This lever lifts a door's catch when a breaker arrives. All positions are from its pivot, a 5.8 mm pin.

- Nose: 167 mm ahead, its arm on a plate 19 mm below the axis. The door's flat face touches it there and must not be pushed as the nose rises.
- A finger rests on the tail 138.5 mm behind and 20 mm above, and goes down to 130 mm behind and 6.8 mm above. The pivot can shift rearwards by 60 mm under the finger, and the nose must still rise at least 8 mm.
- A spring post with a 3 mm riveted shank sits 22.5 mm behind and 8.5 mm below.
- Slots 3.2 mm wide guide the lever 39 mm ahead and 103 mm behind.
- From 10 mm ahead to 100 mm behind, a floor that shifts with the pivot lies 16.5 mm below the axis. Behind it, the tail has only the plate 19 mm below the axis under it.

The finger presses with about 15 N. Expect 30 N knocks sideways on the nose. 1,500 a year, dry cabinet.

The guide slots call for a flat lever of 2.5 mm sheet, laser-cut, brushed and zinc-plated.

The sideways knock picks the steel. Where the 18.5 mm deep nose arm meets the deeper middle, 130 mm from the tip, 30 N gives 3,900 N mm over 19.3 mm³, or 202 MPa. That is too near the yield of S235, so I use S355.

The nose is cut to an arc of 167 mm about the pivot. A square lower corner would stand at 168.1 mm and push the door out by 1 mm as it rose.

The tail's top ramps up to a pad 20 mm above the axis, where the finger rests. When the pivot shifts, the finger meets the lower back nearer the pivot, and the shorter lever makes up for the gap: the nose rises about 12 to 16 mm.

The lower edge climbs behind the nose arm to clear the floor. An eye of 4.8 mm radius surrounds the rivet hole.

CAD program (CadQuery, mm):

```python
"""Door bar."""

import cadquery as cq

SHEET = 2.5
BORE = 6
RIVET_HOLE = 3.1
ROD_Y, SHAFT_H = 300, 6.5
DROP = 16
EYE_R = 4.8
FINGER_Y = -15
FINGER_H = 19
PIN_H = 21.5
SLIDE_Y = 136.5
PIVOT_Y = 10
BAR_FOOT, BAR_NOSE, BAR_END, BAR_H, SADDLE = SHEET - PIN_H, -167, 158, 18.5, 11
BAR_BELLY = [(BAR_END, -2.5), (-7, -11.5), (-24, BAR_FOOT)]
BAR_BACK = [(-37, 8), (-34, SADDLE), (22, SADDLE), (22, 12.5), (109, 14.5), (121, 16)]
PAD_H, PAD_CORNER = DROP + SHAFT_H + FINGER_H - PIN_H, 3  # the pad ramps up to meet the finger
MID_SHEET = cq.Plane.named("YZ", origin=(-SHEET / 2, 0, 0))

BAR_EYE = (22.5, -8.5)
PAD = (ROD_Y + FINGER_Y - SLIDE_Y - PIVOT_Y, PAD_H)

top = BAR_FOOT + BAR_H
outline = [
    *BAR_BELLY, (BAR_NOSE, BAR_FOOT), (BAR_NOSE, top), (BAR_BACK[0][0], top), *BAR_BACK, PAD,
    (BAR_END - PAD_CORNER, PAD_H), (BAR_END, PAD_H - PAD_CORNER),
]
# the nose is an arc about the pivot, so it rises without pushing on the door
nose = cq.Workplane(MID_SHEET).circle(-BAR_NOSE).extrude(SHEET)

bar = (
    cq.Workplane(MID_SHEET)
    .polyline(outline).close()
    .extrude(SHEET)
    .intersect(nose)
    .moveTo(*BAR_EYE).circle(EYE_R).extrude(SHEET)
    .moveTo(0, 0).circle(BORE / 2).extrude(SHEET, combine="cut")
    .moveTo(*BAR_EYE).circle(RIVET_HOLE / 2).extrude(SHEET, combine="cut")
)

result = bar
```
